- Ten a year. Carries the port side of engine, fuel tank and silencer in a small boat, and stiffens its bottom.
- Datum: centreline, transom, and a baseline 8 mm under the inside of the keel.
- Runs from the transom to a bulkhead 2,000 mm ahead, on a 4 mm bottom of 5052 that rises 14 degrees outward.
- Frames and a battery tray are attached to its outboard face, at 234 mm.
- All seats are at 134 mm high and 196 mm out.
- Engine: two rubber mounts, 50 mm across with M10 studs, 923 and 1,243 ahead. They must shift 2 mm for alignment.
- Tank: M6 at 1,447 and 1,883. Silencer: M6 at 280 and 520.
- Stay outboard of 150 mm.
- The engine weighs 63 kg on four mounts; slams reach 3 g.
- Bilge water must cross underneath.

Seats inboard of an upright face call for an angle: a web at 230 to 234 mm and a flange turned 62 mm inward. One laser-cut sheet with one bend gives both, and the bend puts no weld under the engine.

In a slam each mount carries 63 x 9.81 x 3/4 = 463 N, 34 mm from the web. Spread over about 120 mm of flange, that makes near 50 MPa in 4 mm plate. At 3 mm it would be 87 MPa and the flange would sag 2.4 times as far, which the engine's alignment wouldn't like. So it is 4 mm 5052, like the bottom that it is welded to.

The mounts' holes are 14 mm for M10 studs, which gives the 2 mm of shift. Tank and silencer get holes for clinched M6 nuts, so that both go on and come off from above. Half-round cuts of 14 mm radius along the foot let water through at five places.

CAD program (CadQuery, mm):

```python
"""Port bearer. The engine bearer to port; it carries the tank and the silencer too, and its twin the keel pump."""

from math import radians, tan
import cadquery as cq

T_BOTTOM = 4
T_SIDE = 3
T_SKIN = 2.5
BEND_R = {T_SKIN: 3, T_SIDE: 4, T_BOTTOM: 5}
CLINCH = {4: (5.4, 7.9, 2), 5: (6.4, 8.7, 2), 6: (8.7, 11, 4)}  # shank, body, height of self-clinching nuts
KEEL_Z = 8
DEADRISE = 14
BULKHEAD_Y = -2000
LIMBER_R = 14
LIMBER_YS = (-40, -440, -940, -1440, -1940)
BEARER_X, BEARER_Z, BEARER_FLANGE, BEARER_HOLE_X = 230, 134, 62, 196
ENGINE_Y = -853
ENGINE_FEET = (-70, -390)
MOUNT_HOLE = 14
TANK_Y = -1665
TANK_L = 400
TANK_FOOT = 32
SILENCER_Y = -400
SILENCER_FEET = 240


def tand(angle):
    return tan(radians(angle))


def vee(x):
    return KEEL_Z + abs(x) * tand(DEADRISE)


MOUNT_HOLES = [(BEARER_HOLE_X, ENGINE_Y + y) for y in ENGINE_FEET]
TANK_HOLES = [(BEARER_HOLE_X, TANK_Y + j * (TANK_L + TANK_FOOT) / 2 + j * 2) for j in (1, -1)]
SILENCER_HOLES = [(BEARER_HOLE_X, SILENCER_Y + j * SILENCER_FEET / 2) for j in (1, -1)]

under, foot = BEARER_Z - T_BOTTOM, vee(BEARER_X + T_BOTTOM)
outside, edge = BEARER_X + T_BOTTOM, BEARER_X - BEARER_FLANGE
bend_x, bend_z = BEARER_X - BEND_R[T_BOTTOM], under - BEND_R[T_BOTTOM]

level = cq.Workplane("XY", origin=(0, 0, BEARER_Z))
buttock = cq.Workplane("YZ", origin=(outside, 0, 0))

# The folded section, run from the transom to the bulkhead
bearer = (
    cq.Workplane("XZ")
    .moveTo(outside, foot)
    .lineTo(outside, bend_z)
    .tangentArcPoint((bend_x, BEARER_Z), relative=False)
    .lineTo(edge, BEARER_Z)
    .lineTo(edge, under)
    .lineTo(bend_x, under)
    .tangentArcPoint((BEARER_X, bend_z), relative=False)
    .lineTo(BEARER_X, foot)
    .close()
    .extrude(-BULKHEAD_Y)
)
bearer = bearer.copyWorkplane(level).pushPoints(MOUNT_HOLES).hole(MOUNT_HOLE)
bearer = bearer.copyWorkplane(level).pushPoints(TANK_HOLES + SILENCER_HOLES).hole(CLINCH[6][0])
bearer = bearer.copyWorkplane(buttock).pushPoints([(y, foot) for y in LIMBER_YS]).hole(2 * LIMBER_R)

result = bearer
```
